A robot's knee turns on a 20 mm axle with two taper roller bearings, and this piece fills the space round the axle's free end, carries up to 26 kN of radial load from axle to fork, and sets the bearings' preload to about 1 kN. Outward from the inner ring's face, the fork's 26 mm bore runs from 1 to 11 and a crank's equal bore from there to 36.5, within which everything must stay; the axle ends at 18 with an M8 thread 19 mm deep, and a 13 × 19 mm shim of about 0.5 mm, picked at assembly, lies on its end. The M8 screw is drawn to 25 N m, and six pieces are needed a year.

Preloading taper bearings straight from an M8 would clamp them far too tightly: 25 N m gives about 17 kN, and they want 1 kN. So the sleeve is a cup. Its rim bears on the inner ring, and its floor lands on the shim, which takes the rest. A thicker or thinner shim sets the preload.

It is turned from C45, with bore, floor and outside in one chucking. The bore is 20 mm and the outside 25.97 mm, so it fits both the fork and the crank. Over 18 mm of axle, 26 kN is 72 MPa of bearing pressure.

The floor is 8 mm thick. Sheared round the 13 mm screw head, 17 kN gives 52 MPa. At 26.5 mm overall, the sleeve leaves 10 mm of the crank's bore, which hides the 8 mm head.

The part in FreeCAD (millimetres):

```python
"""Knee sleeve. A cup over the axle's end, whose thick floor takes the bearings' thrust.
z runs outward along the axle from the seat of its head, on the fork's far side; the inner ring's face lies at z = 53."""

import FreeCAD as App
import Part
from FreeCAD import Vector

CLEAR = {2.5: 2.9, 3: 3.4, 4: 4.5, 5: 5.5, 6: 6.6, 8: 9}
SLIP = 0.03
LEAD_IN = 0.5
KNEE_W = 42
SHANK_W = 64
KNEE_BEARING = (20, 42, 15)
KNEE_COLLAR, KNEE_AXLE_END, KNEE_FLOOR = 26, 71, 8  # the axle's collar and its closed sleeve fill the fork's bores, and bear on the inner rings
KNEE_SHIM = (13, 19, 0.5)  # DIN 988, between the axle's end and the sleeve's floor
KNEE_SLEEVE_END = KNEE_AXLE_END + KNEE_SHIM[2] + KNEE_FLOOR


def half_section(*corners):
    """The section of a turned piece; corners are (diameter, z)."""
    points = [Vector(d / 2, 0, z) for d, z in corners]
    return Part.Face(Part.makePolygon(points + points[:1]))


start, floor, od = (SHANK_W + KNEE_W) / 2, KNEE_SLEEVE_END - KNEE_FLOOR, KNEE_COLLAR - SLIP
sleeve = half_section(
    (KNEE_BEARING[0], start + 0.3),
    (KNEE_BEARING[0] + 2 * 0.3, start),
    (od - 2 * LEAD_IN, start),
    (od, start + LEAD_IN),
    (od, KNEE_SLEEVE_END - LEAD_IN),
    (od - 2 * LEAD_IN, KNEE_SLEEVE_END),
    (CLEAR[8], KNEE_SLEEVE_END),
    (CLEAR[8], floor),
    (KNEE_BEARING[0], floor),
).revolve(Vector(0, 0, 0), Vector(0, 0, 1), 360)

result = sleeve
Part.show(result)
```
